A reed valve on a vacuum pump opens more than forty times a second. This part clamps the reed's fixed end and limits how far it lifts.

Measured along the reed from the port's centre:
- the port is 6 mm across, and must open to at least its own area;
- the reed is spring steel, 0.3 mm thick and 10 mm wide, from −5 to 45 mm, with a 6 mm neck from 4 to 27 mm;
- two M4 screws stand at 33 and 41 mm;
- walls and a pipe near the valve leave room from −6.5 to 45.5 mm, and 5.5 mm to each side of the centreline.

It lies in hot oil. Two go in each pump, 6,000 a year.

The reed needs a firm clamp and a gentle limit, and one bent strip gives both. I laser cut it from 1.5 mm DC01 and bend it once; its oil bath keeps rust off.

The strip is 7.5 mm wide, which covers the reed's neck, and 50 mm long. It lies flat from the fixed end to 27 mm from the port, then rises at 5°. The reed can lift a little over 2 mm at the port. Even at 2 mm the opening round its edge is π × 6 × 2 = 38 mm², against 28 mm² for the port.

At a lift of 2.4 mm the reed's root sees 3 × 206,000 × 0.3 × 2.4 / (2 × 27²) = about 305 MPa, which is low for spring steel. 
The strip can turn on its screws before they are tight. With 4.5 mm holes its tip could swing 0.5 / 8 × 42 = 2.6 mm to either side, where a strip as wide as the reed has 0.5 mm of room. So the holes are 4.1 ± 0.05 mm, and the strip is narrower than the reed. With the largest hole and the smallest M4 thread, 3.84 mm, the tip swings 0.31 / 8 × 42 = 1.6 mm, and the room is 5.5 − 3.75 = 1.75 mm. It needs no lining up. Each hole is countersunk to 4.9 mm on the side to which the tip rises, to clear the fillet under the screw's head.

CAD program (FreeCAD, mm):

```python
"""Lift stop.

x runs along the reed, with the port's centre at x = -12, and the reed lies under z = 0.
"""

from math import radians, tan

import FreeCAD as App
import Part
from FreeCAD import Vector

THICK = 1.5
PORT_U = 12
REED_SCREWS = (21, 29)
REED_W = 10
REED_ROOT = 15
REED_END = 33
REED_LIFT = 5
STOP_W = 7.5  # narrower than the reed, so that it has room to turn on its screws
HOLE_D = 4.1  # +-0.05, close on the screws
SINK_D = 4.9  # clears the fillet under a screw's head


def folded(thickness, start, corner, end):
    """The section of a bent sheet, from the corners of its middle line."""
    radius = 1.5 * thickness
    half = thickness / 2
    d1 = (corner - start).normalize()
    d2 = (end - corner).normalize()
    # Normals of the two legs, towards the inside of the bend
    n1 = Vector(0, 1, 0).cross(d1)
    n2 = Vector(0, 1, 0).cross(d2)
    middle = (n1 + n2).normalize()
    centre = corner - d1 * (radius * tan(d1.getAngle(d2) / 2)) + n1 * radius

    outer = [centre - n * (radius + half) for n in (n1, middle, n2)]
    inner = [centre - n * (radius - half) for n in (n2, middle, n1)]
    edges = [
        Part.makeLine(start - n1 * half, outer[0]),
        Part.Arc(*outer).toShape(),
        Part.makeLine(outer[2], end - n2 * half),
        Part.makeLine(end - n2 * half, end + n2 * half),
        Part.makeLine(end + n2 * half, inner[0]),
        Part.Arc(*inner).toShape(),
        Part.makeLine(inner[2], start + n1 * half),
        Part.makeLine(start + n1 * half, start - n1 * half),
    ]
    return Part.Face(Part.Wire(edges))


REED_TIP = -PORT_U - REED_W / 2

rise = (REED_ROOT - REED_TIP) * tan(radians(REED_LIFT))
section = folded(
    THICK,
    Vector(REED_END, -STOP_W / 2, THICK / 2),
    Vector(REED_ROOT, -STOP_W / 2, THICK / 2),
    Vector(REED_TIP, -STOP_W / 2, THICK / 2 + rise),
)
stop = section.extrude(Vector(0, STOP_W, 0))
for u in REED_SCREWS:
    stop = stop.cut(Part.makeCylinder(HOLE_D / 2, THICK + 2, Vector(u, 0, -1)))
    stop = stop.cut(Part.makeCone(0, SINK_D / 2, SINK_D / 2, Vector(u, 0, THICK - SINK_D / 2)))

result = stop
Part.show(result)
```
